- Holds a valve's cable on the rear of an instrument, so that a tug doesn't reach its plug.
- Cable: 4 to 6 mm in diameter, running vertically. The user fits and frees it by hand, without tools.
- Two knurled M4 x 10 screws do the gripping; their heads are 16 mm across.
- The rear wall is 2 mm sheet. Two M4 x 10 screws come through it from inside, 38 mm apart on a level line, with the cable midway.
- Room on the wall: 70 mm wide, 30 mm high, 25 mm deep.
- Solvent drips are possible; 300 a year.

The screw heads can press the cable themselves, so no loose clamp bar is needed. The cable lies in a groove 6.5 mm wide and 3 mm deep. A 4 mm cable stands 1 mm proud and a 6 mm one 3 mm, so both are gripped.

The knurled screws stand 18 mm apart. Their 16 mm heads then leave 2 mm between them, and each covers 2.25 mm of the groove. Even over the thick cable, 7 mm of thread stays engaged.

The block is 50 x 20 x 14 mm, milled from acetal plate, which resists the solvents and takes a thread well. The wall screws reach 8 mm into threads from behind, 19 mm to each side, clear of the knurled ones. Those are tapped right through. The wall closes them behind, but 4 mm stays free for dirt beyond each screw's tip. How hard a tug it holds has to be tested.

CAD program (FreeCAD, mm):

```python
"""Cable block. The valve's cable lies in its groove, under the heads of two knurled screws.

The origin is the middle of the back, which lies on the wall; z points away from the wall, and y runs vertically.
"""

import math
import FreeCAD as App
import Part
from FreeCAD import Vector

PORT_D = 6.35
CLAMP = (50, 20, 14)
CLAMP_PITCH = 38
CLAMP_SCREWS = 18
CLAMP_GROOVE = (6.5, 3)
TAPS = {2: (0.4, 1.6), 3: (0.5, 2.5), 4: (0.7, 3.3), 5: (0.8, 4.2), 6: (1, 5), PORT_D: (0.907, 5.5), 8: (1.25, 6.8)}
POINT = math.tan(math.radians(31))
UP = Vector(0, 0, 1)
DOWN = Vector(0, 0, -1)


def drilling(at, way, d, depth, thread, thread_depth):
    """A hole in the face at that point, which looks that way. d and depth are the drill's."""
    r = d / 2
    inward = way * -1
    mouth = Part.makeCylinder(thread / 2, thread_depth, at, inward)
    core = Part.makeCylinder(r, depth - thread_depth, at + inward * thread_depth, inward)
    tip = Part.makeCone(r, 0, r * POINT, at + inward * depth, inward)
    return mouth.fuse([core, tip]).removeSplitter()


def tapped(at, way, thread, depth):
    pitch, core = TAPS[thread]
    return drilling(at, way, core, depth + 3 * pitch, thread, depth)


def pair(x, y):
    return [(-x, y), (x, y)]


CLAMP_HOLES = [
    *[tapped(Vector(x, y, 0), DOWN, 4, 9.2) for x, y in pair(CLAMP_PITCH / 2, 0)],
    *[tapped(Vector(x, y, CLAMP[2]), UP, 4, CLAMP[2] + 1.5) for x, y in pair(CLAMP_SCREWS / 2, 0)],
]

block = Part.makeBox(*CLAMP, Vector(-CLAMP[0] / 2, -CLAMP[1] / 2, 0))
block = block.makeFillet(3, [e for e in block.Edges if e.BoundBox.ZLength > CLAMP[2] / 2])
groove = Part.makeBox(
    CLAMP_GROOVE[0], CLAMP[1], CLAMP_GROOVE[1],
    Vector(-CLAMP_GROOVE[0] / 2, -CLAMP[1] / 2, CLAMP[2] - CLAMP_GROOVE[1]),
)
block = block.cut(groove)
for hole in CLAMP_HOLES:
    block = block.cut(hole)

result = block.removeSplitter()
Part.show(result)
```
